Radio interference must not pass the front of a server's drive tray, though the cooling air for a 10 W drive must; this piece also drains static as the tray slides in. From the plastic front frame's back face, the tray's centre and mid-height, the frame is 107.32 mm wide between steel sides 107.48 mm apart, which end 6.5 mm ahead; 2.5 mm screws pass 3 mm ahead, 4.5 mm up and down, their countersunk heads still 3.18 mm across at the sides' inner faces. Beyond the sides' ends the bay's walls stand 54.8 mm out, and the frame has pockets from 5.3 to 15.6 mm ahead, 17.6 mm high and at least 2.96 mm deep; the tray's floor lies 12.99 mm above, the next tray's 13.95 mm below, and light pipes pass 51.3 mm right, 10.5 mm up and down. 500,000 a year.

Between frame and steel sides there is 0.08 mm each side, so I take full-hard 301 stainless strip of that thickness and let the screws clamp it there. One progressive die makes plate, holes and fingers together.

The plate has 98 hexagonal holes, 4.2 mm across flats at 4.8 mm pitch: about 1,500 mm² of air in openings under 5 mm.

Four fingers on each side emerge ahead of the steel sides and stand 1.6 mm outside them when free, so the bay's walls press them in by 1.3 mm. Their tips turn inward, into the pockets, so that they don't snag. I estimate 740 MPa in the bay, to be tested.

Eighteen fingers along each long edge press on the floor above and the next tray below. They are shallower, since those gaps are small. The program draws these two rows as they sit in the bay, already pressed; made to that shape they would only touch. The die must form them nearly 0.6 mm further out, with a second bend of 13° instead of 6° toward the floor and 17° instead of 12° toward the next tray. The plate's corners are left open, and the light pipes pass through two of them.

The part in CadQuery (millimetres):

```python
"""EMI shield. A vented plate behind the bezel, with fingers on all four edges. The side fingers' tips turn in toward their pockets.

The bezel is the plastic front frame, and the rails are the tray's steel sides. x runs to the right, y to the rear and z up,
from the tray's centre and mid-height; the frame's back face lies at y = 17.5."""

from math import cos, radians, sin
import cadquery as cq

WIDTH, HEIGHT = 109, 27.5
SHEET = 0.76
RAIL_X = WIDTH / 2 - SHEET
RAIL_START = 11
BOSS = 4.5
SCREW_Y, SCREW_ZS = 14.5, (-4.5, 4.5)
BACK = 17.5
STRIP = 0.08  # the EMI shield, which lies between bezel and rails
SIDE_X = RAIL_X - STRIP
POCKET_BACK = SCREW_Y - BOSS / 2
SHIELD_R, SHIELD_HALF, PANEL_HALF, FLANGE_HALF, PLATE_X, PLATE_HALF = 0.5, 12.45, 8.5, 46, 49.3, 11.8
SIDE_FINGERS = 4
EDGE_FINGERS = 18
FINGER_GAP = 1
EDGE_ROOT = 15
SIDE_ROW = [(SIDE_X - SHIELD_R, 90, SHIELD_R), (BACK - SHIELD_R - RAIL_START, -28, 1), (4.4, 63, 1.5)], 3.4
# The side row is drawn free. The two long rows are drawn as they sit, pressed by the tray's floor and by the next tray;
# free, each stands nearly 0.6 further out, with 13 degrees in place of 6 and 17 in place of 12
FLOOR_ROW = [(SHIELD_HALF - SHIELD_R, 90, SHIELD_R), (BACK - SHIELD_R - EDGE_ROOT, -6, 1)], 4.4
OPEN_ROW = [(SHIELD_HALF - SHIELD_R, 90, SHIELD_R), (BACK - SHIELD_R - EDGE_ROOT, -12, 1), (6.5, 40, 1.5)], 2.3  # free, its tips still lie inside the rails' edges
SHIELD_HOLE, VENT_AF, VENT_PITCH, VENT_COLUMNS = 3.3, 4.2, 4.8, 20
VENTS = [((i - (VENT_COLUMNS - 1 - row % 2) / 2) * VENT_PITCH, row * VENT_PITCH * cos(radians(30)))
         for row in range(-2, 3) for i in range(VENT_COLUMNS - row % 2)]


def finger_profile(plane, row):
    """The section of a row of fingers: u runs from the middle of the plate, v along the tray."""
    bends, tip = row
    x, y, way = 0, BACK + STRIP / 2, 0
    stations = [(x, y, way)]  # the middle of the strip, with its heading in degrees
    for flat, angle, radius in bends:
        x, y = x + flat * cos(radians(way)), y + flat * sin(radians(way))
        stations.append((x, y, way))
        for turn in (angle / 2, angle):
            chord = 2 * (radius + STRIP / 2) * sin(radians(abs(turn) / 2))
            course = radians(way - turn / 2)
            stations.append((x + chord * cos(course), y + chord * sin(course), way - turn))
        x, y, way = stations[-1]
    stations.append((x + tip * cos(radians(way)), y + tip * sin(radians(way)), way))

    left, right = [
        [(x - d * sin(radians(way)), y + d * cos(radians(way))) for x, y, way in stations]
        for d in (STRIP / 2, -STRIP / 2)
    ]
    profile = cq.Workplane(plane).moveTo(*right[0])
    for side in (left, right[::-1]):
        profile = profile.lineTo(*side[0])
        for i in range(1, len(side) - 1, 3):
            profile = profile.lineTo(*side[i]).threePointArc(side[i + 1], side[i + 2])
        profile = profile.lineTo(*side[-1])
    return profile.close()


def finger_gaps(half, count):
    """Where the slits lie that part a flange into fingers."""
    pitch = (2 * half + FINGER_GAP) / count
    return [(n - count / 2) * pitch for n in range(1, count)]


# Side panels
side_slits = (
    cq.Workplane("YZ")
    .pushPoints([(0, z) for z in finger_gaps(PANEL_HALF, SIDE_FINGERS)])
    .slot2D(2 * POCKET_BACK, FINGER_GAP)
    .extrude(WIDTH)
)
screw_holes = (
    cq.Workplane("YZ")
    .pushPoints([(SCREW_Y, z) for z in SCREW_ZS])
    .circle(SHIELD_HOLE / 2)
    .extrude(WIDTH)
)
shield = (
    finger_profile(cq.Plane.XY(), SIDE_ROW)
    .extrude(PANEL_HALF, both=True)
    .cut(side_slits)
    .cut(screw_holes)
    .mirror("YZ", union=True)
)

# Long flanges
for row, side in ((FLOOR_ROW, 1), (OPEN_ROW, -1)):
    plane = cq.Plane(origin=(0, 0, 0), xDir=(0, 0, side), normal=(-side, 0, 0))
    shield = shield.union(finger_profile(plane, row).extrude(FLANGE_HALF, both=True))
edge_slits = (
    cq.Workplane("XY")
    .pushPoints([(x, 0) for x in finger_gaps(FLANGE_HALF, EDGE_FINGERS)])
    .slot2D(2 * (EDGE_ROOT + FINGER_GAP), FINGER_GAP, 90)
    .extrude(HEIGHT, both=True)
)
shield = shield.cut(edge_slits)

# Plate and vents
plate = (
    cq.Workplane("XZ", origin=(0, BACK, 0))
    .rect(2 * PLATE_X, 2 * PLATE_HALF)
    .extrude(-STRIP)
)
# The vents' plane has its x along z, so that the hexagons stand on a corner
vents = (
    cq.Workplane(cq.Plane(origin=(0, BACK, 0), xDir=(0, 0, 1), normal=(0, -1, 0)))
    .pushPoints([(z, -x) for x, z in VENTS])
    .polygon(6, VENT_AF / cos(radians(30)))
    .extrude(-STRIP)
)
shield = shield.union(plate).cut(vents)

result = shield
```
